The waist pad of a worn arm support needs a layer that spreads the load of two struts over the hips. Each strut presses with up to 60 N, mostly downward, 35 mm outside the pad's face and 139 mm round from the middle of the back. The layer lies between a 1 mm cover and 6 mm of foam, and all are caught in one sewn edge tape that laps 4.5 mm. Laid flat, the cover is 482.6 mm long. Above the belt's datum line its top edge is at 70 mm, falling to 67 at the ends, and its lower edge is at 2.5 mm, rising to 16 at the ends. Outside the cover, a hip plate of 1.5 mm aluminium, 100 mm wide, brings each strut's load to the pad between 14 and 65 mm above that line. Worn, the pad curves to a radius of 237 mm at the back and 60 mm at the hips, and must follow the wearer through sweat and rain. We need 500 a year.

The layer has to be stiff up and down yet wrap round the hips. I use 1 mm polypropylene sheet, which takes up no sweat. Bent to 58.5 mm at the hips, its surface strains 0.5 / 58.5 = 0.9 %, so a flat piece follows the body and needs no forming.

The strut's load tips the pad with 60 N × 35 mm = 2.1 N m. The sheet is 67.5 mm high, so that becomes about 31 N at its upper and lower edges.

The outline runs out to the pad's edge, where the tape's seam catches it. It is 478.5 mm long, 4 mm less than the cover, because it lies further inside the curve. The end corners have 18 mm radii. Laser cutting needs no die.

The model, in build123d:

```python
"""Belt stiffener."""

from itertools import pairwise
from math import asin, atan2, ceil, cos, degrees, hypot, radians, sin
from build123d import *

BACK_X, BACK_R, BACK_TURN, BACK_FLAT = -94, 237, 40, 8
HIP_R, HIP_ANGLE, HIP_FLAT, SIDE_TURN = 60, 45, 44, 72
CLOTH_T = 1
BELT_FOAM_T = 6
STIFFENER_T = 1
BINDING_NOSE = 2.5
PAD_TOP, PAD_END_TOP, PAD_END_FOOT = 70, 67, 16


def polar(r, angle):
    return r * cos(radians(angle)), r * sin(radians(angle))


def outline(corners, plane=Plane.XY):
    """A sketch of corners (x, y) or (x, y, radius)."""
    area = sum(a[0] * b[1] - a[1] * b[0] for a, b in pairwise([*corners, corners[0]]))
    with BuildSketch(plane) as sketch:
        Polygon(*[c[:2] for c in (corners if area > 0 else corners[::-1])], align=None)
        for x, y, *radius in corners:
            if radius:
                fillet(sketch.vertices().sort_by_distance((x, y, 0))[0], radius[0])
    return sketch.sketch


def both_ways(half):
    """Corners of an outline that is symmetric about x = 0."""
    return [*half, *[(-x, *rest) for x, *rest in half[::-1]]]


class Way:
    """The middle line of an upright band, seen from above: legs (length, degrees turned left) from a start."""

    def __init__(self, start, legs):
        self.start, self.legs, self.length = start, legs, sum(length for length, _ in legs)

    @classmethod
    def centred(cls, middle, legs):
        return cls(middle * cls(Location(), legs).mid(0).inverse(), legs)

    @classmethod
    def taut(cls, *wheels):
        """Drawn tight round wheels (x, y, radius); a negative radius turns right, and the ends have none."""
        legs, headings = [], []
        for (x0, y0, r0), (x1, y1, r1) in pairwise(wheels):
            span = hypot(x1 - x0, y1 - y0)
            slant = asin((r0 - r1) / span)
            headings.append(degrees(atan2(y1 - y0, x1 - x0) + slant))
            if r0:
                turn = (headings[-1] - headings[-2]) % (360 if r0 > 0 else -360)
                legs.append(arc(r0, turn))
            legs.append((span * cos(slant), 0))
        return cls(Pos(*wheels[0][:2]) * Rot(0, 0, headings[0]), legs)

    def at(self, s):
        """The place s along it: x ahead, -y outward. It runs straight on past its ends."""
        x = y = heading = 0
        for length, turn in self.legs:
            step = min(max(s, 0), length)
            bend = turn * step / length
            dx, dy = polar(2 * length / radians(turn) * sin(radians(bend / 2)) if turn else step, heading + bend / 2)
            x, y, heading, s = x + dx, y + dy, heading + bend, s - step
        dx, dy = polar(s, heading)
        return self.start * Location((x + dx, y + dy, 0), heading)

    def mid(self, s):
        return self.at(self.length / 2 + s)

    def beside(self, out):
        return Way(self.start * Pos(0, -out), [(length + out * radians(turn), turn) for length, turn in self.legs])

    def part(self, a, b):
        """The stretch from a to b along it."""
        legs, s = [], 0
        for length, turn in self.legs:
            share = min(b, s + length) - max(a, s)
            if share > 0:
                legs.append((share, turn * share / length))
            s += length
        return Way(self.at(a), legs)

    def strip(self, t, past=0):
        """The band's section, t thick."""
        stations = [0]
        for length, _ in self.legs:
            stations.append(stations[-1] + length)
        spans = [[a, b, turn] for (a, b), (_, turn) in zip(pairwise(stations), self.legs)]
        if past:
            spans = [[-past, 0, 0], *spans, [self.length, self.length + past, 0]]
        point = lambda s, y: (self.at(s) * Pos(0, y)).position
        with BuildSketch() as sketch:
            with BuildLine():
                for y in (-t / 2, t / 2):
                    for a, b, turn in spans:
                        ThreePointArc(point(a, y), point((a + b) / 2, y), point(b, y)) if turn else Line(point(a, y), point(b, y))
                for s in (-past, self.length + past):
                    Line(point(s, -t / 2), point(s, t / 2))
            make_face()
        return sketch.sketch


def arc(radius, turn):
    return radius * radians(turn), turn


def wrapped(blank, way, t):
    """A flat blank, t thick, bent along a way; its x counts from the way's middle."""
    face, knives = blank.face(), []
    for wire in face.wires():
        blades = []
        for edge in wire.edges():
            count = ceil(edge.length / 4) + 3
            flat = [edge @ (k / count) for k in range(count + 1)]
            rails = [Edge.make_spline([(way.mid(p.X) * Pos(0, y, p.Y)).position for p in flat], parameters=list(range(count + 1))) for y in (-t, t)]
            blades.append(Face.make_surface_from_curves(*rails))
        knives.append(Shell(blades))
    box = face.bounding_box()
    with BuildPart() as band:
        extrude(Pos(0, 0, box.min.Y - 1) * way.strip(t, past=1), box.size.Y + 2, dir=(0, 0, 1))
    solid = band.solid()
    for knife in knives:
        solid = max(solid.split(knife, keep=Keep.ALL), key=lambda s: s.volume)
    return solid


HIP_LEGS = [(BACK_FLAT, 0), arc(HIP_R, HIP_ANGLE - BACK_TURN / 2), (HIP_FLAT, 0), arc(HIP_R, SIDE_TURN), (BELT_FOAM_T, 0)]
BELT = Way.centred(Pos(BACK_X, 0) * Rot(0, 0, -90), [*HIP_LEGS[::-1], arc(BACK_R, BACK_TURN), *HIP_LEGS])
PAD_T = 2 * CLOTH_T + STIFFENER_T + BELT_FOAM_T
BELT_LAYERS = {  # middle of the layer, thickness
    "cover": (-CLOTH_T / 2, CLOTH_T),
    "stiffener": (-CLOTH_T - STIFFENER_T / 2, STIFFENER_T),
    "foam": (-PAD_T + CLOTH_T + BELT_FOAM_T / 2, BELT_FOAM_T),
    "lining": (-PAD_T + CLOTH_T / 2, CLOTH_T),
    "binding": (-PAD_T / 2, PAD_T),
}


def hip_station(way):
    """How far the hip plate's middle lies from the middle of the back."""
    return way.length / 2 - sum(length for length, _ in way.legs[:2]) - HIP_FLAT / 2


def belt_layer(name):
    """Blank, way and thickness of one layer of the belt's pad."""
    out, t = BELT_LAYERS[name]
    way = BELT.beside(out)
    hip, end = hip_station(way), way.length / 2
    return outline(both_ways([(hip + 28, BINDING_NOSE, 60), (hip + 60, PAD_END_FOOT, 40), (end, PAD_END_FOOT, 18), (end, PAD_END_TOP, 18), (hip + 50, PAD_TOP, 100)])), way, t


result = wrapped(*belt_layer('stiffener'))
```
